Please draw the shell of the electrical cabinet that hangs on the right side frame of a press. Top and bottom plates are separate and get welded on over its ends. The door closes the front.

Heights are from the floor, depths from the bend line. Two 100 mm cable holes in the frame, 1,050 back and at 590 and 1,800 high, must stay open into the cabinet. The mounting panel, about 50 kg with its gear, is held by four M8 screws into the frame at 730 and 1,370 back, 700 and 1,700 high. It covers 710 to 1,390 back, and the deepest drive stands 221 mm off the frame. The door hinges at the rear edge, at 700 and 1,700 high, and locks at the front edge, at 1,200. It lies flush in the opening, from 698 to 1,402 back, and needs a rim to seal on: a stick-on sponge seal, 10 mm deep, goes round its edge. An M6 earth stud gets welded inside the rear side, 170 off the frame and 1,560 high. Sixty a year, for a dusty shop.

One sheet folded four times gives the back, both sides and the door rims, with no seam to seal except at the ends. I use 2 mm DC01, laser-cut flat with all its holes, then folded, welded to the seal's two strips, its ends and its earth stud, and powder-coated with the stud masked.

The shell is 800 wide, 1,400 high and 270 deep. That leaves 47 mm between the deepest drive and the door for wiring. The rims turn in 44 mm, enough to carry hinges and lock keeper, and they stiffen the open front. Alone they wouldn't carry the seal: the door lies between them, so a seal 10 mm deep would have only their 2 mm cut edge to stick to, and it would peel. So each rim has a 10 x 1.5 mm steel strip along its full height, stitch-welded on edge behind it and flush with its cut edge, with no weld at the keeper. That makes the seat 12 mm deep. The keeper starts 2 mm behind the cut edge, so the strip clears it by 0.5 mm.

The shell doesn't carry the switchgear. The panel's M8 screws pass through clearance holes in the back into the frame and clamp the sheet on the way, so 2 mm is enough. The hinge holes are sized for self-clinching M5 nuts, because 2 mm sheet is too thin to tap. The two 100 mm holes match the frame's.

The model, in FreeCAD:

```python
"""Cabinet body. z is up from the floor, y back from the bend line, x out from the press's middle; the frame's outer face is at x = 1350."""

import FreeCAD as App
import Part
from FreeCAD import Vector

X = Vector(1, 0, 0)
CLEARANCE = {3: 3.4, 4: 4.5, 5: 5.5, 6: 6.6, 8: 9, 10: 11, 12: 13.5, 16: 17.5, 20: 22}  # ISO 273, medium
CLINCH_NUT = {5: (6.4, 8.7, 3), 6: (8.8, 11, 4)}  # self-clinching nuts: hole, body and its height


def row(count, pitch):
    """Evenly spaced positions, centred on zero."""
    return [(k - (count - 1) / 2) * pitch for k in range(count)]


FRAME_X = 1325
FRAME_T = 50
FRAME_HOLES, FRAME_HOLE_D = [(460, 2200), (1050, 590), (1050, 1800), (1000, 2340)], 100  # cables and lifting
SHEET = 2
HINGE_BOLT_D, HINGE_BOLTS = 5, [(24, z) for z in row(2, 36)]  # out from the hinge's pin, and along it
CABINET_X, CABINET_Y, CABINET_Z, CABINET_RIM = (FRAME_X + FRAME_T / 2, 1620), (650, 1450), (500, 1900), 44
SEAL_STRIP_D, SEAL_STRIP_T = 10, 1.5  # a strip's depth and thickness; with the rim's cut edge it seats the door's seal, 10 deep
PANEL_X = (CABINET_X[0] + SHEET + 15, CABINET_X[0] + SHEET + 19)
PANEL_BOLT_D, PANEL_BOLTS = 8, [(PANEL_X[1], y, z) for y in (730, 1370) for z in (700, 1700)]
CABINET_HINGES = [(CABINET_X[1], CABINET_Y[1] - CABINET_RIM - 2, z) for z in (700, 1700)]
CABINET_LOCK = (CABINET_Y[0] + CABINET_RIM + 36, 1200)
KEEPER_BOLT_D, KEEPER_BOLTS = 5, [(CABINET_X[1], CABINET_Y[0] + 30, CABINET_LOCK[1] + z) for z in (-28, 8)]


def holes(spots, way, d, depth):
    """A cylinder from each spot, along way."""
    return [Part.makeCylinder(d / 2, depth, Vector(*p), way) for p in spots]


(back, front), (near, far) = CABINET_X, CABINET_Y
bottom, height = CABINET_Z[0], CABINET_Z[1] - CABINET_Z[0]


def rounded_box(inset, radius):
    """The cabinet's box, inset at its four sides, with rounded upright edges."""
    box = Part.makeBox(front - back - 2 * inset, far - near - 2 * inset, height, Vector(back + inset, near + inset, bottom))
    upright = [e for e in box.Edges if abs(e.BoundBox.ZLength - height) < 0.01]
    return box.makeFillet(radius, upright)


# the folded sheet, open between its rims
body = rounded_box(0, 2 * SHEET).cut(rounded_box(SHEET, SHEET))
opening = Part.makeBox(2 * SHEET, far - near - 2 * CABINET_RIM, height, Vector(front - 1.5 * SHEET, near + CABINET_RIM, bottom))
body = body.cut(opening)

strips = []
for y in (near + CABINET_RIM - SEAL_STRIP_T, far - CABINET_RIM):  # the seal's strips, stitch-welded behind the rims, but not at the keeper
    strips.append(Part.makeBox(SEAL_STRIP_D, SEAL_STRIP_T, height, Vector(front - SHEET - SEAL_STRIP_D, y, bottom)))
body = body.multiFuse(strips).removeSplitter()

cuts = holes([(back, y, z) for y, z in FRAME_HOLES[1:3]], X, FRAME_HOLE_D, SHEET)
cuts += holes(PANEL_BOLTS, -X, CLEARANCE[PANEL_BOLT_D], PANEL_X[1] - back)
cuts += holes(KEEPER_BOLTS, -X, CLEARANCE[KEEPER_BOLT_D], SHEET)
# the holes for the hinges' clinch nuts
nuts = [(x, y + out, z + along) for x, y, z in CABINET_HINGES for out, along in HINGE_BOLTS]
cuts += holes(nuts, -X, CLINCH_NUT[HINGE_BOLT_D][0], SHEET)

result = body.cut(cuts).removeSplitter()
Part.show(result)
```
